This is the black lower cover round the front half of a mobile robot's base. Heights count from the floor; x and y from the base's centre, with the front at y = -274.

- Outline: half of a 460 x 548 mm rectangle with 90 mm corners, shared with the panel above, which begins at 147. A like cover closes the rear half, with a 0.5 mm seam at y = 0.
- A bumper strip, 14 mm high and centred at 50, is bonded round it. Its 3 mm lead enters at x = 135.
- Screws: M5 on both sides at y = -166, height 86; M4 on both sides at y = -20, height 57; M3 in front at x = 0 and ±120, height 61.
- Charging contacts, 184 x 64 mm with their bevel, lie behind the front, centred at 100.
- The bumper may be pushed with 250 N. Metal flanges back it at the sides, about y = -107, and in front from x = ±104 to ±130; between these the contacts' acetal carrier does. Nothing backs the round corners.
- Keep 40 mm clear of the floor.
- 150 a year.

The cover is one strip with two round corners. I cut it flat from 3 mm ABS, with every hole and the window, then heat each corner to 150 °C and draw it over a form until it is cold. That needs one simple form and no mould, which suits 150 a year. The flat strip is about 925 mm long.

It runs from 44 to 147 mm above the floor. The lower edge clears the floor and still gives the bumper strip nearly its whole height to bond to. The flanges and the carrier behind take the push in front and at the sides. A corner carries the push as an arch, hinged at the screws on both sides of it, which are 152 mm apart: the moment is about 0.062 x 250 x 152 = 2360 N mm, which gives 31 MPa if only 50 mm of the height bears it. ABS yields at about 40 MPa, so 3 mm is enough.

The holes are clearance holes: 5.5, 4.5 and 3.4 mm. The bumper's lead passes a 6 mm hole, which the strip itself hides. The contact window is 184 x 64 mm with 3 mm corners. It leaves 15 mm of sheet above and 24 below, so the strip stays in one piece while it is handled and bent.

The part in CadQuery (millimetres):

```python
"""Front skirt."""

import cadquery as cq

CLEAR = {3: 3.4, 4: 4.5, 5: 5.5, 6: 6.6}  # clearance holes, ISO 273
SHELL_W, SHELL_L, SHELL_R = 460, 548, 90
WALL = 3
SKIRT_Z = 44
BELT_Z = 147
SEAM = 0.5
BUMPER_Z = 50
BUMPER_LEAD_X, BUMPER_LEAD_HOLE = 135, 6
HEM_SCREW_X, HEM_SCREW_Z = 120, 61  # three screws over the bumper
JOINER_PITCH = 40
JOINER_Z = 57
CHARGE_W = 184
CHARGE_H = 64
CHARGE_Z = 100
CHARGE_R = 3
BRACKET_Y, COVER_SCREW_Z = 166, 86  # the lower covers are screwed on from the sides


def plan(inset=0.0):
    """The base's outline, so far inside its shell."""
    return (
        cq.Sketch()
        .rect(SHELL_W - 2 * inset, SHELL_L - 2 * inset)
        .vertices()
        .fillet(SHELL_R - inset)
        .reset()
    )


def half_ring(z0, z1):
    """A strip bent round the front half of the base."""
    base = cq.Workplane("XY", origin=(0, 0, z0))
    inside = base.placeSketch(plan(WALL)).extrude(z1 - z0)
    rear = (
        cq.Workplane("XY")
        .box(2 * SHELL_W, SHELL_L, 4 * z1, centered=(True, False, True))
        .translate((0, -SEAM / 2, 0))
    )
    return base.placeSketch(plan()).extrude(z1 - z0).cut(inside).cut(rear)


FRONT = cq.Plane.named("XZ", origin=(0, -SHELL_L / 2, 0))  # the front face, seen from outside
HEM_HOLES = [(k * HEM_SCREW_X, HEM_SCREW_Z) for k in (-1, 0, 1)]


def make_rear_skirt():
    joiner_holes = (
        cq.Workplane("YZ")
        .moveTo(-JOINER_PITCH / 2, JOINER_Z)
        .circle(CLEAR[4] / 2)
        .extrude(SHELL_W, both=True)
    )
    cover_holes = (
        cq.Workplane("YZ")
        .moveTo(-BRACKET_Y, COVER_SCREW_Z)
        .circle(CLEAR[5] / 2)
        .extrude(SHELL_W, both=True)
    )
    lead_hole = (
        cq.Workplane(FRONT)
        .moveTo(BUMPER_LEAD_X, BUMPER_Z)
        .circle(BUMPER_LEAD_HOLE / 2)
        .extrude(-WALL)
    )
    hem_holes = (
        cq.Workplane(FRONT)
        .pushPoints(HEM_HOLES)
        .circle(CLEAR[3] / 2)
        .extrude(-WALL)
    )
    return (
        half_ring(SKIRT_Z, BELT_Z)
        .cut(joiner_holes)
        .cut(cover_holes)
        .cut(lead_hole)
        .cut(hem_holes)
    )


charge_opening = (
    cq.Workplane(FRONT)
    .center(0, CHARGE_Z)
    .placeSketch(cq.Sketch().rect(CHARGE_W, CHARGE_H).vertices().fillet(CHARGE_R).reset())
    .extrude(-WALL)
)

result = make_rear_skirt().cut(charge_opening)
```
